This link joins a crank to a rocker arm in the drive of a bread slicer.

1. Centres: 112 mm apart, axes parallel.
2. At each end, a ball bearing of 12 x 32 x 10 mm whose inner ring is clamped on a 12 mm pin between an 18 mm spacer and a thin 18 mm shim under the pin's 18 mm head. The two spacers lie on opposite faces of the link. The bearing may not creep or walk out of it.
3. Load: 500 N, push and pull, 734 times a minute.
4. Room: up to 8 mm beyond the bearing on either side, and up to 25 mm from each pin's axis.
5. The drive may run 30 °C above the room it was built in, with flour about.
6. Every gram swings with the crank, so keep it light.
7. 1,000 a year.

Heat picks the material. An acetal link would be light and cheap, but over 30 °C a 32 mm seat in it grows about 0.1 mm, and the bearing comes loose. In aluminium the seat outgrows the steel ring by only about 0.01 mm. The seats are drawn 0.025 mm under size, which stays tight. But N7 lets a seat be only 0.008 mm under, and the ring may be 0.011 mm small itself: that pair is 0.003 mm loose when cold and about 0.014 mm when hot. The press fit alone can't be trusted to stop creep, so each bearing must go in with retaining compound on its outer ring.

The load is small for 6061: 500 N on the 22 x 16 mm waist is 1.4 MPa. The eyes, 44 mm across, leave 6 mm round each bearing to keep its seat round, and 20 mm fillets lead into the waist.

Each bearing stands on a 2 mm floor with a 28 mm hole, so only the outer ring touches, and the spacer at one end and the pin's head at the other pass through. A circlip holds it on the other side.

Both seats open to the same face. Outline, seats and grooves are milled from plate in one set-up, which fixes the 112 mm, and the back is then faced off.

The model, in CadQuery:

```python
"""Connecting rod."""

import cadquery as cq

ROD_L = 112
SMALL_BEARING = (12, 32, 10)
CONROD_T, CONROD_EYE, CONROD_WAIST, CONROD_LIP, CONROD_FLOOR = 16, 22, 22, 28, 2
CONROD_SEAT = SMALL_BEARING[1] - 0.025  # N7
CONROD_CLIP_Z, CONROD_GROOVE = CONROD_FLOOR + SMALL_BEARING[2], (33.7, 1.3)  # DIN 472
EYES = [(0, 0), (ROD_L, 0)]

rod = (
    cq.Workplane("XY")
    .moveTo(ROD_L / 2, 0)
    .rect(ROD_L, CONROD_WAIST)
    .extrude(CONROD_T)
    .pushPoints(EYES)
    .circle(CONROD_EYE)
    .extrude(CONROD_T)
)
rod = rod.edges("|Z").filter(lambda e: abs(e.Center().y) > 1).fillet(20)
rod = (
    rod.faces(">Z")
    .workplane(origin=(0, 0, 0))
    .pushPoints(EYES)
    .cboreHole(CONROD_LIP, CONROD_SEAT, CONROD_T - CONROD_FLOOR)
)
grooves = (
    cq.Workplane("XY")
    .workplane(offset=CONROD_CLIP_Z)
    .pushPoints(EYES)
    .circle(CONROD_GROOVE[0] / 2)
    .extrude(CONROD_GROOVE[1])
)

result = rod.cut(grooves)
```
